Two parallel cross rails, 20 x 20 mm, lie 353 mm apart, face to face, at the top of a robot's lower body. Please design the member that joins their ends on each side, with its top flush with theirs. It is held by a bracket in each inner corner, with an M5 screw at mid-height 18 mm from each end.

Several things are screwed to its top with M5, measured from the front cross rail: cover supports at 18, 138 and 243 mm, a steel plate for a magnet at 93 mm, and, on one side of the robot, a switch bracket at 300 and 334 mm, on the other a post's bracket at 335 mm. The lab will want to shift these. The outer cover's inner face is 14 mm from the member's centre line. A visitor may push on it with 60 N anywhere, from above or the side. Two a year, indoors.

Fixings that will move argue against drilled holes. A length of 20 x 20 aluminium extrusion with a 6 mm slot in each face takes M5 nuts anywhere along its top and, for the brackets, along its inner side. It matches the height of the cross rails and leaves 4 mm to the cover.

The only work is two square saw cuts at 353 mm. With no holes, the same piece fits either side of the robot.

The section has a second moment of about 7,100 mm⁴. With 60 N at mid-span and the ends taken as free to turn, it bends by 60 × 353³ / (48 × 70,000 × 7,100) = 0.11 mm, and the stress is about 7 MPa. A smaller bar would be strong enough, but it would not sit flush or take the same nuts.

The model, in CadQuery:

```python
"""Rim side rail, drawn upright: z = 0 is its end at the front cross rail.

FRONT_Y and REAR_Y are the centre lines of the two cross rails, measured from the front of the robot's cover.
"""

import cadquery as cq

PROFILE, SLOT, LIP, CORE = 20, 6, 1.6, 4.2
FRONT_Y = 17
REAR_Y = 390

length = REAR_Y - FRONT_Y - PROFILE

# 20 x 20, slot 6, core 4.2.
half, under = PROFILE / 2, PROFILE / 2 - LIP
side = [(half, -SLOT / 2), (under, -SLOT / 2), (under, -5.6), (6.7, -5.6), (3.9, -2.8), (3.9, 2.8), (6.7, 5.6), (under, 5.6), (under, SLOT / 2), (half, SLOT / 2)]
slot = cq.Workplane("XY").polyline(side).close().extrude(length)

bar = (
    cq.Workplane("XY")
    .rect(PROFILE, PROFILE)
    .extrude(length)
    .edges("|Z")
    .fillet(1.5)
    .faces(">Z")
    .workplane(origin=(0, 0, length))
    .hole(CORE)
)
for k in range(4):
    bar = bar.cut(slot.rotate((0, 0, 0), (0, 0, 1), 90 * k))

result = bar
```
